Close the dead end of a steel gas pipe in a camp cooker, for good.

- The pipe is 14 mm outside and 12 mm inside, cut square.
- Measured from its end, the edge of the nearest gas outlet is 16.4 mm in, and must stay free.
- Propane at 2.7 kPa; no leak is allowed over the cooker's life.
- The pipe is finished against damp after this part is in place.
- Beyond the gas pressure there is no load, only knocks during assembly.
- 50,000 a year.

The gas pushes with only 0.0027 N/mm² x 113 mm² = 0.3 N, so tightness matters and strength does not. A thread would need sealant and a thicker pipe wall; a brazed plug needs neither.

The stub is 11.8 mm in the 12 mm bore. That leaves 0.1 mm all round for silver braze to creep into, over a length of 5 mm, and stays more than 11 mm short of the gas outlet. A 2 mm thick flange, as wide as the pipe, stops the plug at the right depth without a jig. The outer edge and the stub's tip are rounded by 0.5 mm, which helps it enter.

This short stepped shape is upset from C10C wire by cold heading, with hardly any waste, and is zinc plated together with the pipe.

The part in CadQuery (millimetres):

```python
"""Rail plug."""

import cadquery as cq

STUB_D = 11.8
RAIL_D = 14

result = (
    cq.Workplane("XY", origin=(0, 0, -2))
    .circle(RAIL_D / 2)
    .extrude(2)
    .faces(">Z")
    .workplane()
    .circle(STUB_D / 2)
    .extrude(5)
    .faces("<Z or >Z")
    .edges()
    .fillet(0.5)
)
```
